Six sliding sleeves on each lifter are clamped by hand levers, so this small part is needed 900 times a year. It gives the lever its thread, on top of a sleeve whose wall is too thin for one.

The sleeve is a 50 mm square steel tube, wall 2 mm, outer corner radius 4 mm, with a 36 mm window in its top. Your datum is the sleeve's top face. When clamped, the inner tube's top lies 3 mm below the datum, and on it rests a loose shoe, 35 mm across and 5 mm thick. The shoe must be able to lift by at least 1 mm when the lever is eased, and must not slide out sideways. The bought lever has an M10 stud 16 mm long; its hub, wider than the stud, must not touch down before the clamp is tight. The part will be welded on.

A 42 mm square is as wide as the flat between the sleeve's rounded corners, so the whole pad sits on flat metal. So do the two welds across the sleeve. The two along it run onto the corners, which fall away by 4 - √(4² - 3²) = 1.4 mm at 3 mm from the pad, and the fillet has to fill that too. S355 matches the sleeve. The outline is laser-cut from 14 mm plate, and the recess and thread follow on the mill.

The thickness comes from the stud. When tight, the shoe's top is 5 - 3 = 2 mm above the sleeve, so the lever's hub stands at 2 + 16 = 18 mm. A 14 mm pad leaves 4 mm under the hub for wear and paint.

Underneath is a recess of 36 mm, 3.5 mm deep, in line with the sleeve's window. It lets the shoe rise 1.5 mm when the lever is eased, and its rim keeps the shoe in place. Above the recess 10.5 mm of M10 thread is left, about one diameter, and the stud fills all of it.

The part in CadQuery (millimetres):

```python
"""Lever pad."""

import cadquery as cq

M10 = 10

PAD, PAD_T, PAD_R = 42, 14, 6
SHOE_SEAT = 36
SHOE_RECESS = 3.5

pad = (
    cq.Workplane("XY")
    .rect(PAD, PAD)
    .extrude(PAD_T)
    .edges("|Z")
    .fillet(PAD_R)
)
shoe_seat = cq.Workplane("XY").circle(SHOE_SEAT / 2).extrude(SHOE_RECESS)
pad = pad.cut(shoe_seat).faces(">Z").workplane(origin=(0, 0, PAD_T)).hole(M10)

result = pad
```
